When a robot's elbow overruns its range, a pin under the outer arm must strike one of two fixed screw heads on the inner arm. Please design that pin.

Measure downward from the outer arm's underside. The pin stands 74 mm from the elbow axis. The screw heads are 16 mm across and lie from 18 to 28 mm down; the inner arm's surface is at 29 mm, and reaches at least 66 mm from the elbow axis all round. The outer arm offers a cast aluminium boss, 28 mm across and 24 mm deep, which may be bored and threaded from below.

A bought urethane sleeve, 20 mm outside, 17 mm long, with an 11.6 mm bore, cushions the blow and must stay on. The drive can push with 73 N m, which is 990 N at the pin. The pin must be replaceable from below. Yearly need: 600.

The pin works in bending, so the unsupported stem should be short. A thick foot, 19.9 mm across, comes 10 mm out of the casting. Below it a 12 mm stem carries the sleeve from 10 to 27 mm down. This meets the heads over 9 mm and leaves 2 mm above the inner arm.

The push acts about 27.5 mm below the foot's seat. Even if the thread's 9.6 mm neck took it all, it would see 990 × 27.5 / 87 mm³ = 313 MPa, which tempered 42CrMo4 bears. A runaway at full speed can still bend it, and the pin is then renewed. This cannot be done with the arms joined: the sleeve's near side is 74 − 10 = 64 mm from the elbow axis, so in every pose the inner arm reaches at least 2 mm under it. The outer arm must first be unscrewed at the elbow and lifted off; the pin then comes out from below.

The foot is sunk 5 mm into the boss, so the casting takes the side force and the M12 thread keeps the pin from tipping. A groove 5 mm from the tip lets the stretched sleeve sink in and stay on. The whole pin is turned from bar, with a 6 mm hexagon socket broached in its tip for fitting from below.

CAD program (CadQuery, mm):

```python
"""Elbow pin."""

import math
import cadquery as cq

LEAD_IN = 0.5
STOP_D = 20
SLEEVE_H = 17
ELBOW_PIN_FOOT = 10
STOP_STEM, STOP_M, STOP_THREAD, STOP_SINK, STOP_PLAY = 12, 12, 18, 5, 0.1  # the foot is sunk in its casting, which takes the shear
STOP_KEY = 6
STOP_KEY_DEPTH = 6
STOP_NECK, STOP_GROOVE = (9.6, 2.65), (10.5, 5)  # root and width; root and distance from the tip


def eased(points):
    """An outline's corners, each cut back by its third number if it has one."""
    out = []
    for before, p, after in zip([points[-1], *points], points, [*points[1:], points[0]]):
        for other in (before, after) if len(p) == 3 else ():
            f = p[2] / math.dist(p[:2], other[:2])
            out.append((p[0] + (other[0] - p[0]) * f, p[1] + (other[1] - p[1]) * f))
        out += [p] if len(p) == 2 else []
    return out


def turned(points):
    return cq.Workplane("XZ").polyline(eased(points)).close().revolve(360, (0, 0, 0), (0, 1, 0))


def stop_profile(foot):
    """Thread, foot and stem; z = 0 is the face of the casting that it is screwed into, the outer arm's underside. z counts downward, so the pin is drawn upside down."""
    r, stem, top, seat_z, (neck, width) = (STOP_D - STOP_PLAY) / 2, STOP_STEM / 2, foot + SLEEVE_H, -STOP_SINK, STOP_NECK
    return [(0, top), (stem, top, 1), (stem, foot, 0.8), (r, foot, LEAD_IN), (r, seat_z, LEAD_IN), (neck / 2, seat_z), (neck / 2, seat_z - width), (STOP_M / 2, seat_z - width),
            (STOP_M / 2, seat_z - STOP_THREAD, 1.2), (0, seat_z - STOP_THREAD)]


def stop_groove_z(foot):
    return foot + SLEEVE_H - STOP_GROOVE[1] - STOP_NECK[1]


def hex_socket(flats, top, depth):
    r = flats / math.sqrt(3)
    corners = [(r * math.cos(math.radians(a)), r * math.sin(math.radians(a))) for a in range(0, 360, 60)]
    return cq.Workplane("XY", origin=(0, 0, top)).polyline(corners).close().extrude(-depth)


foot = ELBOW_PIN_FOOT

root, z = STOP_GROOVE[0] / 2, stop_groove_z(foot)
groove = turned([(root, z), (STOP_D, z), (STOP_D, z + STOP_NECK[1]), (root, z + STOP_NECK[1])])

stop = (
    turned(stop_profile(foot))
    .cut(groove)
    .faces(">Z").workplane()
    .hole(STOP_KEY + 0.1, STOP_KEY_DEPTH + 1)
    .cut(hex_socket(STOP_KEY, foot + SLEEVE_H, STOP_KEY_DEPTH))
)

result = stop
```
